The robot's smaller parcel doors are flat 2 mm sheets of 5052 aluminium, 430 mm long and 277 mm high. They need a backbone on the inside. Measure y from the latch's middle plane toward the free edge, z from mid-height, and depth from the door's inner face.

- The hinge axis lies at y = -403.5.
- A foam seal frames the space from y = -379.5 to 11.5 and z = -130 to 130. Stay inside it.
- A door-stop bracket reaches down to z = 61. The two right-hand doors are fitted the other way up, striker and all, so there it reaches to z = -61.
- The latch's striker has a flat foot, 42 x 30 mm. With a 1 mm shim under it, it belongs 15 mm deep. Its M4 screws sit at y = -4 and -26, z = 10, and are driven from inside the compartment.

Someone may pull a locked door at its middle with 300 N. The doors are painted and see rain. Each robot has four, so 160 a year.

A bare door has a second moment of area of only 277 x 2³ / 12 = 185 mm⁴. Pulled with 300 N at its middle, it would bow by about 30 mm and open its seal. A top hat folded from 1.5 mm 5052 and spot welded to the door gives about 17,000 mm⁴ together with the sheet behind it. The bow falls to about 0.3 mm.

The hat is 14 mm deep, which is where the striker's shim begins. It is 380 mm long, from y = 6 to -374, so it spans nearly the whole door and clears the seal by 5.5 mm at each end. The crown is 81.5 mm wide. The feet leave room for spot welds and end at z = ±56, 5 mm short of the bracket.

Two 5.4 mm holes in the crown take pressed-in M4 nuts for the striker, because the closed hat hides its back.

CAD program (FreeCAD, mm):

```python
"""Door stiffener. y and z run as in the brief; x = 0 lies in the middle of the door's sheet, so x is the depth plus 1."""

import math
import FreeCAD as App
import Part
from FreeCAD import Vector

X, Y = Vector(1, 0, 0), Vector(0, 1, 0)
SKIN = 1.5
PLATE = 2
BEND_R = 2
CLINCH_HOLE = 5.4
STIFFENER_L, STIFFENER_W, STIFFENER_H, STIFFENER_FOOT = 380, 80, 14, 16
STRIKER_W = 12
STRIKER_SCREWS = ((-4, 10), (-26, 10))
CROWN = PLATE / 2 + STIFFENER_H


def folded(points, t, r=BEND_R, y=0):
    """The section of a sheet whose middle line runs through the points, bent to the inside radius r."""
    points = [Vector(x, y, z) for x, z in points]
    ways = [(b - a).normalize() for a, b in zip(points, points[1:])]
    sides = []
    for side in (t / 2, -t / 2):
        edges = []
        last = points[0] + Y.cross(ways[0]) * side
        for corner, a, b in zip(points[1:], ways, ways[1:]):
            angle = a.getAngle(b)
            back = (r + t / 2) * math.tan(angle / 2)
            begin, end = corner - a * back + Y.cross(a) * side, corner + b * back + Y.cross(b) * side
            inward = (b - a).normalize()
            centre = corner + inward * ((r + t / 2) / math.cos(angle / 2))
            middle = centre - inward * (begin - centre).Length
            edges += [Part.LineSegment(last, begin).toShape(), Part.Arc(begin, middle, end).toShape()]
            last = end
        edges.append(Part.LineSegment(last, points[-1] + Y.cross(ways[-1]) * side).toShape())
        sides.append(edges)
    start, finish = [
        Part.LineSegment(p + Y.cross(w) * (t / 2), p - Y.cross(w) * (t / 2)).toShape()
        for p, w in ((points[0], ways[0]), (points[-1], ways[-1]))
    ]
    return Part.Face(Part.Wire([*sides[0], finish, *reversed(sides[1]), start]))


length = STIFFENER_L

foot, crown = (PLATE + SKIN) / 2, CROWN - SKIN / 2
half = [(foot, STIFFENER_W / 2 + STIFFENER_FOOT), (foot, STIFFENER_W / 2), (crown, STIFFENER_W / 2)]
section = folded([*half, *[(x, -z) for x, z in reversed(half)]], SKIN, y=STRIKER_W / 2)
hat = section.extrude(Y * -length)
for y, z in STRIKER_SCREWS:
    hat = hat.cut(Part.makeCylinder(CLINCH_HOLE / 2, 2 * SKIN, Vector(crown - SKIN, y, z), X))

result = hat
Part.show(result)
```
